This part is the radar dish on the head of a small tin robot. It does nothing but look right and survive.

- It should read as a see-through radar reflector, wider than it is high, that faces forward and 12° upward.
- An eyelet holds it at its centre, which is the datum. The eyelet has a 2.5 mm shank, a 4.0 mm flange behind the dish and a rolled rim of 4.2 mm in front; both need flat metal.
- The head's flat top lies 9.4 mm below the centre. From it rises a dome of 9.1 mm radius, centred 6.4 mm behind and 14 mm below the datum. The dish must stay clear of both.
- When the robot is knocked over, its weight of 0.6 N may rest on any point of the dish's edge.
- Dry rooms; people pick it up and touch it.
- Yearly number: 50,000.

The fall sets the thickness. I choose an oval of 24 × 15 mm, whose lower edge clears the dome by about 1 mm, in steel DC01.

With 0.6 N at the far tip, the weakest place is the edge of the eyelet's flange, 2 mm out, where the slots leave 5.4 mm of metal in the middle. In 0.61 mm sheet the stress is 0.6 × 10 / (5.4 × 0.61² / 6) = 18 MPa. In 0.2 mm sheet it would be about 170 MPa, close to the yield of soft steel before any knock is counted.

The middle is flat over 4.8 mm for the eyelet, around a 2.6 mm hole. From there the sheet curves forward at a radius of 22 mm, a shallow form that one dishing stroke gives. Twelve slots, 2 mm wide, make it see-through. The webs between them are at least 1.3 mm, twice the thickness, so they pierce cleanly. The dish is tumbled and nickel-plated.

The model, in FreeCAD:

```python
"""Dish."""

import math

import FreeCAD as App
import Part
from FreeCAD import Vector

DISH_T = 0.61
PLAY = 0.1
DISH_W, DISH_H, DISH_R = 24, 15, 22
DISH_SLOTS = [(1.7, 2.7, 6.2), (5, 1, 5.4), (8.3, 1, 3.9)]  # x, from and to in height
DISH_SLOT_W, EYELET_D = 2, 2.5


def dish_sheet():
    """A shallow bowl that opens to +Z, with a flat for the eyelet."""
    flat = 2.4
    rise = (DISH_W / 2 + 3) / DISH_R
    inner, outer = DISH_R - DISH_T / 2, DISH_R + DISH_T / 2

    def bend(radius, angle):
        return Vector(flat + radius * math.sin(angle), 0, inner - radius * math.cos(angle))

    bottom = Vector(0, 0, -DISH_T)
    bottom_flat = Vector(flat, 0, -DISH_T)
    top_flat = Vector(flat, 0, 0)
    top = Vector(0, 0, 0)
    profile = Part.Wire([
        Part.makeLine(bottom, bottom_flat),
        Part.Arc(bottom_flat, bend(outer, rise / 2), bend(outer, rise)).toShape(),
        Part.makeLine(bend(outer, rise), bend(inner, rise)),
        Part.Arc(bend(inner, rise), bend(inner, rise / 2), top_flat).toShape(),
        Part.makeLine(top_flat, top),
        Part.makeLine(top, bottom),
    ])
    return Part.Face(profile).revolve(Vector(0, 0, 0), Vector(0, 0, 1), 360)


def dish_slots():
    holes = []
    for x, low, high in DISH_SLOTS:
        for left in (-x - DISH_SLOT_W / 2, x - DISH_SLOT_W / 2):
            for front in (-high, low):
                hole = Part.makeBox(DISH_SLOT_W, high - low, 10, Vector(left, front, -5))
                upright = [e for e in hole.Edges if e.BoundBox.ZLength > 5]
                holes.append(hole.makeFillet(0.5, upright))
    return holes


ellipse = Part.Ellipse(Vector(0, 0, -5), DISH_W / 2, DISH_H / 2).toShape()
outline = Part.Face(Part.Wire([ellipse])).extrude(Vector(0, 0, 10))
outline = outline.cut(Part.makeCylinder((EYELET_D + PLAY) / 2, 10, Vector(0, 0, -5)))

result = dish_sheet().common(outline).cut(dish_slots())
Part.show(result)
```
